Between a mower's bumper and its nose there are three sliding plungers, each with a spring round it. Design the piece that covers one, seats its spring and stops the stroke. Take z from the bumper's rear face toward the nose.

The plunger is 8 mm thick with a shoulder at z = 13; ahead of that, its M5 end runs back through your piece and the bumper's 5.3 mm hole to a nut. The spring is 13 mm outside and reaches from z = 13 to the nose's face at z = 38. The bumper must stop after 10 mm, on that face. From z = 25 on, the nose has a ring with a 21.4 mm bore, and the bar can slew 3 degrees. The seat on the bumper is 13 mm across. One stop may take 300 N. Grass and water reach it. 60,000 a year.

The stroke settles the length: the nose's face is at 38 mm, so a piece that ends at 28 mm lands on it after 10 mm.

It is a small horn. The foot is 12 mm across, to sit on the bumper's 13 mm seat, and it widens to 18.8 mm at the mouth. That leaves 1.3 mm all round in the nose's ring for slewing.

A 5.2 mm bore takes the M5 end up to a floor at 13 mm. The plunger's shoulder clamps on that floor, and the spring sits round it. From there the bore is 14 mm or more, so the 13 mm spring works inside the horn and stays covered.

300 N on the foot's 86 mm² is 3.5 MPa, easy for PA6-GF30, which also holds the nut's clamping force better than an unfilled nylon. Two scoops in the sides take material out of the solid foot. All of it draws along the axis, with the mould parted at the mouth.

The part in CadQuery (millimetres):

```python
"""Bumper support. The horn that covers a plunger and its spring; z runs from the bumper toward the nose."""

from math import radians, tan
import cadquery as cq

SIDES = (-1, 1)  # left, right
RECESS_X = -147
SUPPORT_X = -185
SPRING_X = -172
BUMPER_TRAVEL = 10


def slope(angle):
    return tan(radians(angle))


def peg(d, root, tip, at=(0, 0), draft=1):
    """A drafted round post, or hole, that is d across at its tip."""
    height = tip - root
    cone = cq.Solid.makeCone(d / 2 + height * slope(draft), d / 2, height, cq.Vector(*at, root))
    return cq.Workplane(obj=cone)


floor, end = SPRING_X - SUPPORT_X, RECESS_X - BUMPER_TRAVEL - SUPPORT_X
horn = (
    cq.Workplane("XZ")
    .polyline([(6, 0), (2.6, 0), (2.75, floor), (7, floor), (7.4, end), (9.4, end), (9.2, floor + 4)])
    .spline([(8.6, floor - 1), (6.9, floor / 2 - 1), (6, 0)], includeCurrent=True)
    .close()
    .revolve(360, (0, 0, 0), (0, 1, 0))
)
for s in SIDES:
    horn = horn.cut(peg(12, -1, floor - 2.5, (0, s * 11.4), 2))  # a scoop in each side

result = horn
```
